An X-ray source sits in the head of a treatment machine. This ring-shaped layer of the shield surrounds it and stops rays that leave sideways.

Datum: beam axis, and the face of the layer below.

- The source lies 9 mm above that face.
- The accelerating guide stands in the middle; it is lowered in from above and needs 172 by 100 mm in plan.
- The layer is 80 mm high, between flat neighbours, and is clamped with them by four M20 studs on a 180 mm radius at 45°.
- The machine's arms leave 760 mm between them.
- Leakage 1 m from the source: at most 0.1 % of the beam.
- The head turns over, so the layer hangs from its studs in some positions.
- 100 a year.

I choose solid steel over lead. Lead would be thinner, but there is room between the arms, and steel needs no casing, doesn't creep under the studs and carries the layers above.

A disc of 280 mm radius leaves 191 mm of steel in the direction of the guide's longer side and 227 mm across it. The least is 180 mm, toward the opening's corners. I expect that to meet the leakage limit, but only a measurement will show it. The opening is 178 by 106 mm, which is 3 mm round the guide. Any more would thin the shield where the source is nearest.

The studs pass through 22 mm holes, which they nearly fill, so little can stream along them.

The ring weighs about 142 kg and goes in by crane. A sling under it would be trapped on the flat layer below, so it has four M12 threads for lifting eyes, 24 mm deep in its upper face, 100 mm to either side of the beam axis along the guide's longer side and 225 mm across it. Two eyes alone would hold it, with 71 kg each, where an M12 eye takes 240 kg at up to 45°. They come out once the ring is down. A ray that slopes out through an empty thread still meets 189 mm of steel, more than toward the opening's corners. The ring is flame cut from 80 mm plate, drilled in a jig, tapped and painted.

The part in build123d (millimetres):

```python
"""Shield collar. Round the target."""

import functools
import math
from collections import namedtuple
from dataclasses import dataclass, replace
from build123d import *

Z = Vector(0, 0, 1)
CAP = "ISO4762"
BUTTON = "ISO7380"
FLUSH = "ISO10642"
STUD = "ROD"
WOOD = "WOOD"
DOWEL = "ISO2338"
STANDOFF = "male-female hexagon standoff"
PITCH = {3: 0.5, 4: 0.7, 5: 0.8, 6: 1, 8: 1.25, 10: 1.5, 12: 1.75, 16: 2, 20: 2.5}
CLEARANCE = {3: 3.4, 4: 4.5, 5: 5.5, 6: 6.6, 8: 9, 10: 11, 12: 13.5, 16: 17.5, 20: 22}
CAP_HEAD = {3: 5.5, 4: 7, 5: 8.5, 6: 10, 8: 13, 10: 16, 12: 18, 16: 24, 20: 30}
BUTTON_HEAD = {3: 5.7, 4: 7.6, 5: 9.5, 6: 10.5, 8: 14, 10: 17.5}
STANDOFF_STUB = {3: 6, 5: 8, 6: 10}
ARM_Z = 2106
HEAD_PLATE_T = 40
HEAD_Z = ARM_Z + HEAD_PLATE_T
Shield = namedtuple("Shield", "r t")
SHIELDS = SHIELD_BASE, SHIELD_RING, SHIELD_COLLAR, SHIELD_CAP, SHIELD_CROWN = Shield(205, 60), Shield(300, 80), Shield(280, 80), Shield(220, 60), Shield(220, 80)
SHIELD_STUD_R = 180
SHIELD_GAP = 3
CELL = 100
COUPLER_L = 36
EYE_D = 12  # lifting eyes
EYE_DEPTH = 24
EYE_AT = (100, 225)  # clear of the layer above


def level(z):
    return Plane.XY.offset(z)


def rod(at, way, d, length):
    return Solid.make_cylinder(d / 2, length, Plane(Vector(at), z_dir=way))


def polar(r, angle):
    return r * math.cos(math.radians(angle)), r * math.sin(math.radians(angle))


def ring(r, count, start=0):
    return [polar(r, start + 360 * k / count) for k in range(count)]


def pair(half, middle=0):
    return middle - half, middle + half


def bend_at(a, b, c, r):
    """Four points on the arc of radius r that rounds the corner b."""
    u, v = (a - b).normalized(), (c - b).normalized()
    half = math.acos(u.dot(v)) / 2
    centre, start = b + (u + v).normalized() * (r / math.sin(half)), b + u * (r / math.tan(half))
    sweep = math.copysign(180 - 2 * math.degrees(half), v.cross(u).Z)
    return [centre + (start - centre).rotate(Axis.Z, sweep * k / 3) for k in range(4)]


def runs_of(points, wall=0, closed=False):
    """Straights (two points) and arcs (four) of the line through (u, v, corner radius), moved to its left by wall."""
    ps, n = [Vector(p[0], p[1]) for p in points], len(points)
    normals = [Z.cross(ps[(k + 1) % n] - ps[k]).normalized() for k in range(n if closed else n - 1)]
    sides = [(normals[k - 1], normals[k]) if closed else (normals[max(k - 1, 0)], normals[min(k, n - 2)]) for k in range(n)]
    ps = [p + (a + b) * (wall / (1 + a.dot(b))) for p, (a, b) in zip(ps, sides)]
    corners = [bend_at(ps[k - 1], ps[k], ps[(k + 1) % n], points[k][2] - math.copysign(wall, a.cross(b).Z)) if points[k][2:] and points[k][2] else [ps[k]] for k, (a, b) in enumerate(sides)]
    runs = []
    for k, corner in enumerate(corners):
        runs += [corner] * (len(corner) > 1)
        if (closed or k < n - 1) and (corner[-1] - corners[(k + 1) % n][0]).length > 1e-6:
            runs.append([corner[-1], corners[(k + 1) % n][0]])
    return runs


def edges_of(runs):
    return [Edge.make_line(*r) if len(r) == 2 else Edge.make_three_point_arc(r[0], r[1], r[3]) for r in runs]


def outline(points):
    """The face inside the corners (u, v) or (u, v, radius)."""
    face = Face(Wire(edges_of(runs_of(points, closed=True))))
    return face if face.normal_at().Z > 0 else -face


def rect(us, vs, r=0):
    return outline([(us[0], vs[0], r), (us[1], vs[0], r), (us[1], vs[1], r), (us[0], vs[1], r)])


def turned(points, angle=360):
    """The body that the outline of (r, z, corner radius) sweeps about z."""
    return Solid.revolve(Plane.XZ * outline(points), angle, Axis.Z)


def disc(r, u=0, v=0, seam=0):
    return Face(Wire.make_circle(r)).rotate(Axis.Z, seam).translate((u, v, 0))


@dataclass(frozen=True)
class Screws:
    """Like screws. A seat is the point under a head and the way out of the work; grip is what the shank passes before its thread bites."""

    kind: str
    d: int
    length: int
    grip: float
    seats: tuple

    def __add__(self, other):
        return replace(self, seats=self.seats + other.seats)

    def at(self, *frames):
        return replace(self, seats=tuple(((f * Pos(p)).position, (f * Pos(out)).position - f.position) for f in frames for p, out in self.seats))

    def within(self, frame):
        return self.at(frame.inverse())

    def both_sides(self):
        return self + replace(self, seats=tuple((Vector(-p.X, p.Y, p.Z), Vector(-out.X, out.Y, out.Z)) for p, out in self.seats))

    def topped(self, kind, length, grip):
        """The screws that go into these standoffs."""
        return Screws(kind, self.d, length, grip, tuple((p + out * (self.length + grip), out) for p, out in self.seats))

    @property
    def places(self):
        return [Plane(p, z_dir=out).location for p, out in self.seats]

    @property
    def nuts(self):
        """Where nuts stand, on the far side of the grip."""
        return [Plane(p - out * self.grip, z_dir=-out).location for p, out in self.seats]

    @property
    def name(self):
        return f"{self.kind} {'M' * (self.kind not in (WOOD, DOWEL))}{self.d}x{self.length}"

    @property
    def thread_end(self):
        return (STANDOFF_STUB[self.d] if self.kind == STANDOFF else self.length) + 2 * PITCH[self.d]

    @property
    def screw(self):
        return fastener(self.kind, self.d, self.length)


def screws(kind, d, length, grip, plane, points, out=1):
    """Heads on these points of a plane; with out = -1 they lie on its far side."""
    return Screws(kind, d, length, grip, tuple((plane.from_local_coords(p), plane.z_dir * out) for p in points))


@functools.cache
def fastener(kind, d, length):
    r = d / 2
    tip = [(0, -length), (r - 0.5, -length), (r, 0.5 - length)]
    with BuildPart() as screw:
        if kind == STANDOFF:
            with BuildSketch():
                RegularPolygon(CAP_HEAD[d] / 2, 6, major_radius=False)
            extrude(amount=length)
            add(rod((0, 0, 0), -Z, d, STANDOFF_STUB[d]))
            add(rod((0, 0, length), -Z, d, min(length - 2, 2.5 * d)), mode=Mode.SUBTRACT)
            return screw.part
        if kind == DOWEL:
            add(rod((0, 0, 0), Z, d, length))
            chamfer(screw.edges().filter_by(GeomType.CIRCLE), d / 10)
            return screw.part
        if kind == CAP:
            head = [(r, 0), (CAP_HEAD[d] / 2, 0), (CAP_HEAD[d] / 2, 0.9 * d), (CAP_HEAD[d] / 2 - 0.1 * d, d), (0, d)]
        elif kind == BUTTON:
            head = [(r, 0), (BUTTON_HEAD[d] / 2, 0), (BUTTON_HEAD[d] / 2, 0.1 * d), (0.7 * d, 0.38 * d), (0.4 * d, 0.55 * d), (0, 0.55 * d)]
        else:
            rim = {FLUSH: 1.12 * d, WOOD: d}.get(kind, r)
            head = [(r, r - rim)] * (rim > r) + [(rim, 0), (0, 0)]
        add(turned(tip + head))
        if kind != STUD:
            with BuildSketch(level(head[-1][1])):
                RegularPolygon((0.4 if kind == CAP else 0.28) * d, 6, major_radius=False)
            extrude(amount=-0.45 * d, mode=Mode.SUBTRACT)
    return screw.part


def frame(origin, x, z):
    return Plane(Vector(origin), x_dir=x, z_dir=z).location


*SHIELDS_Z, SHIELD_Z = [HEAD_Z + sum(shield.t for shield in SHIELDS[:k]) for k in range(len(SHIELDS) + 1)]
SHIELD_STUDS = screws(STUD, 20, 420, SHIELD_Z - HEAD_Z + 28, level(SHIELD_Z + 28), ring(SHIELD_STUD_R, 4, 45))


def shield_section(shield, *openings):
    return disc(shield.r) - [*openings, *[disc(CLEARANCE[20] / 2, p.X, p.Y) for p, _ in SHIELD_STUDS.seats]]


def guide_way():
    """The shield closes round the guide and its side cavities."""
    return rect(pair(CELL / 2 + COUPLER_L + SHIELD_GAP), pair(CELL / 2 + SHIELD_GAP), 10)


def eye_thread():
    """A tapped hole down from z = 0, drilled two pitches past its thread."""
    r, core, end = EYE_D / 2, (EYE_D - PITCH[EYE_D]) / 2, EYE_DEPTH + 2 * PITCH[EYE_D]
    return turned([(0, -end), (core, -end), (core, -EYE_DEPTH), (r, -EYE_DEPTH), (r, 1), (0, 1)])


with BuildPart() as shield:
    with BuildSketch():
        add(shield_section(SHIELD_COLLAR, guide_way()))
    extrude(amount=SHIELD_COLLAR.t)
    add([Pos(x, y, SHIELD_COLLAR.t) * eye_thread() for x in pair(EYE_AT[0]) for y in pair(EYE_AT[1])], mode=Mode.SUBTRACT)

result = shield.part
```
